A force sensor, which carries a long painting pole, has to be held square on the front of a drone's hub. From the hub's centre, with y forward and z = 0 halfway between two hub plates 34 mm apart, the plates end at y = 105, M3 screws come through both at x = ±10, y = 94, and the lower one has holes reamed to 3.02 mm, into which 3 mm dowels slip, at x = ±11.5, y = 100; the sensor's back face, 75 mm across, lies at y = 113 with M4 threads 6 mm deep on a 42 mm square and two 3 mm dowels at x = ±24.5, z = 0. Painting pushes back with 8 N and, with the pole's weight, bends the joint by about 3.5 N m; any slip here would spoil the aim, and 3 are made a year.

The aim of a long pole depends on this joint, so dowels locate it and screws only clamp. I mill it from 6061-T6 in one piece: a face plate with two lugs.

The lugs are 6 mm thick and 34 mm over their outer faces, so they fill the gap between the hub plates. At that spacing, 3.5 N m becomes about 103 N per lug. Each has two M3 threads through its full thickness, and the lower one also has two press-fit dowel holes.

The face plate is 58 mm square and 4 mm thick, and stands 4 mm clear of the hub's edge. M4 x 8 screws then reach 4 mm into the sensor. One sensor dowel sits in a round hole and locates; the other sits in a slot and only stops rotation, so small errors in their spacing don't jam. A 40 x 14 mm slot takes out the middle between the lugs, where little load passes.

The part in CadQuery (millimetres):

```python
"""Sensor bracket. The origin is the middle of the face plate's back, at y = 109 from the hub's centre; here z points forward and y down."""

import cadquery as cq

M4_CLEAR = 4.5
DOWEL_D = 3
DOWEL_FIT = 0.02
HUB_GAP = 34
END_BOLT_X, END_BOLT_Y, END_ROW_Y, NOSE_DOWEL_X = 10, 94, 100, 11.5
BRACKET_Y, BRACKET_T, BRACKET_SIDE, LUG_Y, LUG_W, LUG_T = 109, 4, 58, 88, 30, 6
SENSOR_HOLES = 42
SENSOR_DOWEL_X = 24.5
DOWEL_SLOT = 4


def corners(x, y):
    return [(-x, -y), (x, -y), (x, y), (-x, y)]


NOSE_BOLTS = corners(END_BOLT_X, END_BOLT_Y)[2:]
NOSE_DOWELS = [(side * NOSE_DOWEL_X, END_ROW_Y) for side in (-1, 1)]
SENSOR_DOWELS = [(-SENSOR_DOWEL_X, 0), (SENSOR_DOWEL_X, 0)]
SENSOR_SCREWS = corners(SENSOR_HOLES / 2, SENSOR_HOLES / 2)

plate = (
    cq.Workplane("XY")
    .box(BRACKET_SIDE, BRACKET_SIDE, BRACKET_T, centered=(True, True, False))
    .edges("|Z")
    .fillet(8)
    .faces(">Z")
    .workplane()
    .slot2D(40, 14)
    .cutThruAll()
    .pushPoints(SENSOR_SCREWS)
    .circle(M4_CLEAR / 2)
    .cutThruAll()
    .pushPoints(SENSOR_DOWELS[:1])  # one of the sensor's dowels locates it, the other clocks it
    .circle((DOWEL_D + DOWEL_FIT) / 2)
    .cutThruAll()
    .pushPoints(SENSOR_DOWELS[1:])
    .slot2D(DOWEL_SLOT, DOWEL_D + DOWEL_FIT)
    .cutThruAll()
)

lugs = (
    cq.Workplane("XY")
    .rarray(1, HUB_GAP - LUG_T, 1, 2)
    .rect(LUG_W, LUG_T)  # lugs, between the hub plates
    .extrude(LUG_Y - BRACKET_Y)
    .edges("|Z")
    .fillet(1)
)

nose_bolts = (
    cq.Workplane("XZ")
    .pushPoints([(x, y - BRACKET_Y) for x, y in NOSE_BOLTS])
    .circle(3 / 2)  # tapped M3
    .extrude(HUB_GAP / 2, both=True)
)

nose_dowels = (
    cq.Workplane("XZ")
    .pushPoints([(x, y - BRACKET_Y) for x, y in NOSE_DOWELS])
    .circle((DOWEL_D - DOWEL_FIT) / 2)  # in the lower lug
    .extrude(-HUB_GAP / 2)
)

result = plate.union(lugs).cut(nose_bolts).cut(nose_dowels)
```
